- Drives a milling spindle: 24 N m, up to 10,000 rpm, both directions, without play on the shaft.
- Mates with a straight bevel pinion of 30 teeth, module 1.6 at the heel, 20° pressure angle, axes at 45°. The spindle must turn at 30/44 of the pinion's speed. The axes cross 78.9 mm behind the gear's front face (the datum).
- Sits on a hollow shaft ground to between 49.997 and 50.004 mm.
- Two 5 mm wide keys, opposite each other, stand 2 mm out of the shaft from 0.5 to 12.5 mm behind the datum.
- A flat shim, 62 mm across, supports the front face. A nut with a 56 mm neck clamps the rear face, 19 mm behind the datum.
- Quantity: 300 a year.

The ratio calls for 44 teeth, and the 45° axes then give a 27° pitch cone, 70.4 mm across at the heel. The teeth are 11.5 mm long. At their middle, 24 N m is a force of 736 N.

Play-free drive comes from a shrink fit: the bore is 49.982 mm, held to JS5 (±0.0055 mm), so even the loosest pair interferes by 0.009 mm. The keys are a back-up. Their keyways stop 13 mm from the front, because at the small end only about 3.5 mm of metal lies between bore and tooth roots; a through keyway would leave little over 1 mm.

Each flank is crowned by 0.01 mm at its ends, so slight misalignment doesn't load a tooth's edge.

31CrMoV9 is nitrided after the teeth are milled on five axes, as this distorts them far less than quenching. The keyways are then eroded, bore and faces ground, and the flanks lapped.

The model, in build123d:

```python
"""Bevel gear."""

from math import acos, cos, pi, radians, sin, tan
from build123d import *

EDGE = 0.5
BEARING_BORE = 50
JOURNAL_D = BEARING_BORE + 0.002  # the shaft, within its ground limits
TEETH, MODULE, CONE, FACE_W, PRESSURE_ANGLE, BACKLASH, ROOT_R = 44, 1.6, 27, 11.5, 20, 0.1, 0.6
CROWN = 0.01  # off each flank at heel and toe
GEAR_BORE = JOURNAL_D - 0.02
GEAR_L, GEAR_HUB_D, GEAR_HUB_L, GEAR_NECK_D, HEEL_Z = 19, 68.5, 6.5, 66, 9.8
PITCH_R = MODULE * TEETH / 2
CONE_L = PITCH_R / sin(radians(CONE))
KEY_W = 5
KEYWAY_DEPTH = 2.3
KEYWAY_L = 13


def sleeve(d, z0, z1, edge=EDGE):
    return [(d, z0, edge), (d, z1, edge)]


def cone_point(height, along=0):
    """(diameter, z) of the gear, `along` its face from a point `height` over the pitch cone at the heel."""
    height *= 1 - along / CONE_L
    s, c = sin(radians(CONE)), cos(radians(CONE))
    return 2 * (PITCH_R + height * c - along * s), HEEL_Z + height * s + along * c


HEEL, TOE = cone_point(MODULE), cone_point(MODULE, FACE_W)
GEAR_NECK_TOP = HEEL[1] - (HEEL[0] - GEAR_NECK_D) / 2 * tan(radians(CONE))
GEAR_FACE_D = TOE[0] - 2 * (TOE[1] - GEAR_L) / tan(radians(CONE))
BEVEL_GEAR = (
    [(GEAR_HUB_D, 0, EDGE), (GEAR_HUB_D, GEAR_HUB_L - 1), (GEAR_NECK_D, GEAR_HUB_L + 1), (GEAR_NECK_D, GEAR_NECK_TOP),
     (*HEEL, 0.4), TOE, (GEAR_FACE_D, GEAR_L)],
    sleeve(GEAR_BORE, 0, GEAR_L))


def half_section(outside, inside):
    corners = [*outside, *reversed(inside)]
    with BuildSketch(Plane.XZ) as sketch:
        Polygon(*[(d / 2, z) for d, z, *_ in corners], align=None)
        for d, z, *edge in corners:
            if edge:
                chamfer(sketch.vertices().sort_by_distance((d / 2, z))[0], edge[0])
    return sketch.sketch


def tooth_gap(along):
    """The gap of the equivalent spur gear, square to the pitch cone, `along` the face from the heel."""
    size = 1 - along / CONE_L
    radius, pressure = PITCH_R / cos(radians(CONE)), radians(PRESSURE_ANGLE)
    width = (pi * MODULE + BACKLASH) / 2 + 2 * CROWN * (2 * along / FACE_W - 1) ** 2
    flank = []
    for r in [radius + 1.25 * MODULE * i / 3 for i in range(-3, 4)]:
        roll = acos(radius * cos(pressure) / r)
        half = width / (2 * radius) + (tan(roll) - roll) - (tan(pressure) - pressure)
        flank.append((size * (r * cos(half) - radius), size * r * sin(half)))
    other = [(x, -y) for x, y in flank]
    d, z = cone_point(0, along)
    with BuildSketch(Pos(d / 2, 0, z) * Rot(Y=-CONE)) as gap:
        with BuildLine():
            Spline(*flank)
            Spline(*other)
            Line(flank[0], other[0])
            Line(flank[-1], other[-1])
        make_face()
        fillet(gap.vertices().group_by(Axis.X)[0], size * ROOT_R)
    return gap.sketch


with BuildPart() as gear:
    revolve(half_section(*BEVEL_GEAR), Axis.Z)
    gap = loft([tooth_gap(along) for along in (-EDGE, FACE_W / 2, FACE_W + EDGE)], mode=Mode.PRIVATE)
    with PolarLocations(0, TEETH):
        add(gap, mode=Mode.SUBTRACT)
    Box(BEARING_BORE + 2 * KEYWAY_DEPTH, KEY_W, 2 * KEYWAY_L, mode=Mode.SUBTRACT)

result = gear.part
```
